- Axle for a small pinion that keeps the two jaws of a gripper in step.
- Datum: the edge of the aluminium plate that holds it, heights in mm.
- Below: a blind seat in that plate, 11.98 across and 6 deep. The pin must stay there for good.
- Pinion: a bronze bush with a 12 H7 bore, from 0.25 to 20.25. It swings about half a turn at each stroke.
- Above: an aluminium base with a reamed 12 mm hole from 20.5 to 32, closed on top by another plate. The base is lowered over the pin at assembly and comes off for service.
- Load: both racks push the pinion the same way, up to 3,600 N together, at mid-height of the bush.
- Lubrication: only the oil in the bush. Ten a year.

Held at one end only, the pin would lever itself out of 6 mm of aluminium. It therefore runs on into the base and works as a short beam. The middles of its two seats are 27.8 mm apart, and the bush spreads 3,600 N over 20 mm, so the moment is about 1,800 x (13.9 - 5) = 16,000 N mm. On 168 mm³ that is 95 MPa.

Strength is easy, and wear decides the material: 42CrMo4, turned, hardened and ground. The bush sees 3,600 / (12 x 20) = 15 MPa at slow speed.

The foot is 12.00 mm over 6 mm, so it presses 0.02 mm tight into its seat. Above it the journal is 11.96 mm, which runs in the bush and lets the base slide on and off. Foot and journal are ground in one holding, so they share an axis. At 35 mm overall the pin ends 3 mm below the cover, with 8.5 mm in the base. Both ends are chamfered by 0.5 mm.

The model, in CadQuery:

```python
"""Pinion pin. Its foot is pressed into the centre plate; its journal runs in the H7 bore of the pinion's bush, and ends in the base.

z = 0 is the foot's end, on the floor of its seat; the plate's edge, from which the heights are given, is at z = 6."""

import cadquery as cq

LEAD = 0.5  # chamfer at each bore, seat and shaft end
PINION_PIN, PINION_FOOT, PINION_PLAY = (12, 35), 6, 0.04

FOOT_R, JOURNAL_R = PINION_PIN[0] / 2, (PINION_PIN[0] - PINION_PLAY) / 2
PINION_PIN_END = [(0, 0), (FOOT_R - LEAD, 0), (FOOT_R, LEAD)]
PINION_PIN_PROFILE = [*PINION_PIN_END, (FOOT_R, PINION_FOOT), (JOURNAL_R, PINION_FOOT), (JOURNAL_R, PINION_PIN[1] - LEAD), (JOURNAL_R - LEAD, PINION_PIN[1]), (0, PINION_PIN[1])]

result = cq.Workplane("XZ").polyline(PINION_PIN_PROFILE).close().revolve(360, (0, 0, 0), (0, 1, 0))
```
